Each fork of a pallet truck is a channel of 6 mm steel, open downwards. A rib inside each wall must stiffen it and tie it to the upright heel plate. Datum: the heel plate's rear face at the fork's underside; X to the tip, Z up; mm.

- Fork: 63 high; its inner bends begin at Z 45. Its walls run back to X -55, and drop to Z -12 round the lever pin.
- Heel plate: from the fork's top to Z 650. Free room behind it: 110.
- Lever pin at (768, 8), in a bush 25 outside and 15 long that sits in rib and wall together.
- Worst load on that pin: 111 kN towards the tip, shared by a fork's two sides.
- A link pin with a 30 mm head must pass at (-32, 66).
- Grease gun must reach (-30, 20) and (784, 40) from the side, through 10 mm holes in the fork's wall.
- The fork sinks by up to 60; nothing may touch the floor, now at Z -82.
- 1,200 a year.

The rib is one L-shaped plate of 10 mm S355, laser-cut. With the fork's 6 mm wall it makes 16 mm, enough for the 15 mm bush. At the worst load each side takes 56 kN, about 150 MPa on the bush's seat. The seat is finished through both after welding. Cut at 25 mm it would leave no metal to true the two holes, so the laser cuts it at 23 mm; it is then bored in line and reamed to 25 mm. The fork's designer is asked to cut the wall's hole at 23 mm too.

Inside the fork the rib runs from Z 4 to 43. That leaves a ledge for the lower weld and keeps it below the channel's bend. The lever pin sits low, so the lower edge drops to Z -10 around it. Lowered, that lobe is still 12 mm off the floor.

Behind the heel plate the rib turns up to Z 478. It is 75 mm deep at the foot and 15 mm at the top, since the bending falls off upwards, and a large radius leads round the heel. A 31 mm hole passes the link pin's head. A 10 mm hole and a 12 mm notch in the top edge let the grease gun in.

The model, in build123d:

```python
"""Fork rib.

X runs from the truck's steering axis and Z up from the floor: the brief's datum lies at X 477, Z 82.
Y is 0 in the middle of the rib's thickness.
"""

import math
from build123d import *

Y = Vector(0, 1, 0)
CUT = Mode.SUBTRACT
LINK = 190
LINK_X = 255
LOWER_Z = 148
PIN_D, CRANK_PIN_D, LEVER_PIN_D = 20, 25, 22  # the last two carry the rods' force, and are greased
CRANK_HEAD = (30, 4)
BUSH_WALL = 1.5
BUSH_D, CRANK_BUSH_D, FORK_BUSH_D = (d + 2 * BUSH_WALL for d in (PIN_D, CRANK_PIN_D, LEVER_PIN_D))  # ISO 3547
BORE_STOCK = 2  # left on the diameter of the fork bush's seat
NOZZLE_WAY = 10
CRANK = (-13, -44)  # rod pin, from the carriage pin
LEVER_X = 1245
LEVER_Z = 90
LEVER_CRANK = 36
LEVER_LEAN = 2
LINK_SWING, LEVER_SWING = 18.7, (-24.6, 21)  # at the top of the stroke; at its top and bottom
HEEL_X = 485
CARRIAGE_T = 8
FORK_TOP = 145
RIB_T, RIB_Z, RIB_DEEP, RIB_TOP = 10, (86, 125), 75, 560
CARRIAGE_X, CARRIAGE_FACE = LINK_X + LINK, HEEL_X - CARRIAGE_T
LEVER_EYE = (LEVER_CRANK * math.sin(math.radians(LEVER_LEAN)), LEVER_CRANK * math.cos(math.radians(LEVER_LEAN)))
HEEL_NIPPLE, TIP_NIPPLE = (Vector(pivot) + Vector(arm).rotate(Axis.Z, angle) for pivot, arm, angle in (
    ((CARRIAGE_X, LOWER_Z), CRANK, LINK_SWING), ((LEVER_X, LEVER_Z), LEVER_EYE, LEVER_SWING[0])))  # the rod's pins in the fork's side view, at full lift


def seat(point, normal, across=None):
    """A place whose z axis points along normal."""
    return Location(Plane(point, x_dir=across, z_dir=normal))


def outline(points):
    """A polygon; a third number rounds that corner."""
    with BuildSketch() as sketch:
        Polygon(*[p[:2] for p in points], align=None)
        for p in points:
            if len(p) > 2 and p[2]:
                fillet(sketch.vertices().sort_by_distance((*p[:2], 0))[0], p[2])
    face = sketch.face()
    return face if face.normal_at().Z > 0 else -face


def belt(*circles):
    """The outline of a belt round circles (x, y, radius) that are listed anticlockwise."""
    spans = []
    for (x0, y0, r0), (x1, y1, r1) in zip(circles, circles[1:] + circles[:1]):
        a = math.atan2(y1 - y0, x1 - x0) - math.acos((r0 - r1) / math.hypot(x1 - x0, y1 - y0))
        way = Vector(math.cos(a), math.sin(a))
        spans.append(Edge.make_line(Vector(x0, y0) + way * r0, Vector(x1, y1) + way * r1))
    arcs = [Edge.make_tangent_arc(a @ 1, a % 1, b @ 0) for a, b in zip(spans, spans[1:] + spans[:1])]
    return Face(Wire([edge for pair in zip(spans, arcs) for edge in pair]))


def upright(section, y0, y1, mode=Mode.ADD):
    """Extrudes a side view (x, z) from y0 to y1."""
    extrude(Plane.XZ.offset(-y0) * section, amount=y1 - y0, dir=Y, mode=mode)


def boss(places, d, z0, z1, mode=Mode.ADD):
    """A cylinder on the z axis of each place."""
    with Locations(*[p * Pos(0, 0, (z0 + z1) / 2) for p in places]):
        Cylinder(d / 2, z1 - z0, mode=mode)


def cross_holes(points, d, half=100):
    """Holes along Y at (x, z)."""
    boss([seat((x, 0, z), Y) for x, z in points], d, -half, half, CUT)


(low, high), back, lobe = RIB_Z, CARRIAGE_FACE - RIB_DEEP, LEVER_Z - 18
with BuildPart() as part:
    upright(outline([(back, low, 40), (LEVER_X - 66, low), (LEVER_X - 38, lobe), (LEVER_X + 38, lobe), (LEVER_X + 60, low), (LEVER_X + 60, high, 6), (CARRIAGE_FACE, high),
                     (CARRIAGE_FACE, RIB_TOP), (CARRIAGE_FACE - 15, RIB_TOP), (back, LOWER_Z + 50, 100)]), -RIB_T / 2, RIB_T / 2)
    cross_holes([(LEVER_X, LEVER_Z)], FORK_BUSH_D - BORE_STOCK)  # bored in line with the fork's wall after welding, then reamed to FORK_BUSH_D
    cross_holes([(CARRIAGE_X, LOWER_Z)], CRANK_HEAD[0] + 1)  # for the reamer and the link's pin
    cross_holes([(HEEL_NIPPLE.X, HEEL_NIPPLE.Y)], NOZZLE_WAY)  # this hole and the notch pass the grease gun
    upright(belt(*[(TIP_NIPPLE.X, z, NOZZLE_WAY / 2 + 1) for z in (TIP_NIPPLE.Y - 1, FORK_TOP)]), -RIB_T, RIB_T, CUT)

result = part.part
```
